Ten times a year we need the left wall of the equipment box behind a flying pack's pilot; it ties the battery shelf to the back frame, closes the box and keeps a 72 mm tilt bearing in its block, which stands against the wall's outer face. From the bearing's axis, the frame's rear face lies 44 mm ahead, the shelf's top 274 mm below, and a removable cover passes 60 mm behind and 112 mm above with a 25 mm corner; outboard, a housing covers the frame down to 60 mm below the axis. The wall passes a turning 57 mm ring on the axis, an M4 screw (6 mm ahead, 42 up), two M5 screws (37 ahead, 20 up and down), a 12 mm cable bush (26 ahead, 47 up), an M16 charging socket (8 ahead, 110 down) and a grommet for a 12 mm hole (8 behind, 246 down), and it bears half the weight of two 5.2 kg batteries outdoors.

Three neighbours meet this wall along its four edges, so one 2 mm sheet of 5052 with a flange on each edge does the whole job. It is cut by laser with all its openings and folded at an inner radius of 2 mm.

The front and lower flanges turn outward. Their four and two M5 holes can then be reached with the box full. The front flange ends 72 mm below the axis, 12 mm short of the housing. The rear and top flanges turn inward, so that the cover ends flush with the wall. They carry six M4 clinch nuts, since 2 mm of soft sheet is a poor thread for a cover that comes off for service.

The opening on the axis is 66 mm. It clears the turning ring by 4.5 mm and laps the bearing's outer ring by 3 mm all round, so no separate retainer is needed.

CAD program (FreeCAD, mm):

```python
"""Left side wall."""

import math
import FreeCAD as App
import Part
from FreeCAD import Vector

INNER_X = 150
BACK_Y = -44
CROWN_Z = 112
SHELF_Z = -274
BULK_SHOULDER = 66
WIRE_HOLE, WIRE_HOLE_D, WALL_SCREW, STOP_SCREWS = (-26, 47), 12, (-6, 42), [(-37, -20), (-37, 20)]
WALL_T = 2
REAR_Y = 60
COVER_R = 25
FLANGE = 20
WALL_BOLT_X, WALL_BOLT_ZS, WALL_STUD_YS = 162, (-84, -140, -200, -254), (-22, 42)
COVER_SCREW_X, COVER_SCREW_ZS, COVER_SCREW_YS = 138.5, (-252, -160, -80, 62), (-28, -6)
STICK_GROMMET = (8, -246)
CHARGE_AT = (-8, -110)
PANEL_HOLE = 16.3
CLINCH = {4: (7.9, 2, 5.4), 5: (8.7, 2, 6.4)}  # body, height, shank
CLEAR = {3: 3.4, 4: 4.5, 5: 5.5, 6: 6.6, 8: 9}
X = Vector(1, 0, 0)
Y = Vector(0, 1, 0)
Z = Vector(0, 0, 1)


def folded(start, out, end, thickness):
    """The section of a folded flange: from start, on the sheet's middle, it bends off out and runs to x = end."""
    side = math.copysign(1, end - start.x)
    centre = start.x + side * 1.5 * thickness
    inner, outer = thickness, 2 * thickness
    slant = math.sqrt(0.5)

    def spot(x, height):
        return Vector(x, start.y, start.z) + out * height

    def bend(radius):
        return Part.Arc(spot(centre - side * radius, 0),
                        spot(centre - side * radius * slant, radius * slant),
                        spot(centre, radius)).toShape()

    leg = Part.makePolygon([spot(centre, inner), spot(end, inner), spot(end, outer), spot(centre, outer)])
    foot = Part.makeLine(spot(centre - side * outer, 0), spot(centre - side * inner, 0))
    return Part.Face(Part.Wire([bend(inner), *leg.Edges, bend(outer), foot]))


sockets = [CHARGE_AT]

t, zone, mid = WALL_T, 2 * WALL_T, -WALL_T / 2
front, low, rear, top = (SHELF_Z + 8, -72), (BACK_Y + 10, REAR_Y - 8), (SHELF_Z + 8, CROWN_Z - COVER_R - 7), (BACK_Y + 6, 3)  # the flanges' ends

corners = [(REAR_Y - COVER_R, CROWN_Z), (top[1] + 3, CROWN_Z), (top[1] + 3, CROWN_Z - zone), (BACK_Y, CROWN_Z - zone),
           (BACK_Y, front[1] + 3), (BACK_Y + zone, front[1] + 3), (BACK_Y + zone, SHELF_Z + zone),
           (REAR_Y - zone, SHELF_Z + zone), (REAR_Y - zone, rear[1] + 3), (REAR_Y, rear[1] + 3), (REAR_Y, CROWN_Z - COVER_R)]
points = [Vector(0, y, z) for y, z in corners]
reach = COVER_R * (1 - math.sqrt(0.5))
crown = Part.Arc(points[-1], Vector(0, REAR_Y - reach, CROWN_Z - reach), points[0]).toShape()
plate = Part.Face(Part.Wire([*Part.makePolygon(points).Edges, crown])).extrude(X * -t)

flanges = [
    folded(Vector(mid, BACK_Y + zone, front[0]), Y * -1, FLANGE, t).extrude(Z * (front[1] - front[0])),
    folded(Vector(mid, REAR_Y - zone, rear[0]), Y, t - FLANGE, t).extrude(Z * (rear[1] - rear[0])),
    folded(Vector(mid, low[0], SHELF_Z + zone), Z * -1, FLANGE, t).extrude(Y * (low[1] - low[0])),
    folded(Vector(mid, top[0], CROWN_Z - zone), Z, t - FLANGE, t).extrude(Y * (top[1] - top[0])),
]
wall = plate.multiFuse(flanges).removeSplitter()

holes = []
for spots, d in (([(0, 0)], BULK_SHOULDER), ([WIRE_HOLE], WIRE_HOLE_D + 0.5), ([WALL_SCREW], CLEAR[4]), (STOP_SCREWS, CLEAR[5]),
                 ([STICK_GROMMET], 12), (sockets, PANEL_HOLE)):
    holes += [Part.makeCylinder(d / 2, t, Vector(-t, y, z), X) for y, z in spots]

bolt, screw = WALL_BOLT_X - INNER_X, COVER_SCREW_X - INNER_X
holes += [Part.makeCylinder(CLEAR[5] / 2, t, Vector(bolt, BACK_Y, z), Y) for z in WALL_BOLT_ZS]
holes += [Part.makeCylinder(CLEAR[5] / 2, t, Vector(bolt, y, SHELF_Z), Z) for y in WALL_STUD_YS]
holes += [Part.makeCylinder(CLINCH[4][2] / 2, t, Vector(screw, REAR_Y - t, z), Y) for z in COVER_SCREW_ZS]
holes += [Part.makeCylinder(CLINCH[4][2] / 2, t, Vector(screw, y, CROWN_Z - t), Z) for y in COVER_SCREW_YS]

result = wall.cut(holes)
Part.show(result)
```
